This plate holds the column of a lifting arm to a workshop floor, indoors; 150 are needed a year. Measured from its centre, a steel tube 203 mm outside and 193 mm inside is welded upright on its top face, with eight radial gussets 8 mm thick: four end 206 mm out along the plate's axes, and four end 281 mm out toward its corners. Four M20 studs on a 490 mm square, one toward each corner, grip it between nuts and 37 mm washers with its underside 40 mm above the concrete, so nothing else supports it. The arm's moment of 8.5 kN m can point any way, and condensate inside the tube must run out.

The worst moment points at a corner. Two opposite studs then carry it over 693 mm, 12.3 kN each. That force bends the plate between the stud and the toe of the corner gusset, 65 mm away. Spread at 45°, it works on a strip about 138 mm wide, and at 20 mm thick the stress is about 87 MPa, which S355 carries easily.

The plate is 550 mm square, so the stud centres lie 30 mm from the edge and the washers sit fully on steel. The stud holes are 22 mm, which forgives slightly misplaced anchors. A central hole of 192 mm, just inside the tube's bore, drains and vents the column.

Every feature is a through cut in flat plate, so laser cutting makes the whole part. The corners are rounded to 20 mm. It is painted with the column after welding.

CAD program (OpenSCAD, mm):

```openscad
// Base plate.

$fn = 192;

CLEAR_20 = 22;
BASE_W = 550;
BASE_T = 20;
BASE_CORNER = 20;
BASE_DRAIN = 192;
ANCHOR_PITCH = 490;
SIDES = [1, -1];
eps = 0.01;

module corners(w) {
    for (sx = SIDES, sy = SIDES)
        translate([sx * w / 2, sy * w / 2, 0])
            children();
}

module hole(d) {
    translate([0, 0, -eps])
        cylinder(d = d, h = BASE_T + 2 * eps);
}

difference() {
    linear_extrude(height = BASE_T)
        offset(r = BASE_CORNER)
            square(BASE_W - 2 * BASE_CORNER, center = true);
    corners(ANCHOR_PITCH)
        hole(CLEAR_20);
    hole(BASE_DRAIN);  // vent and drain
}
```
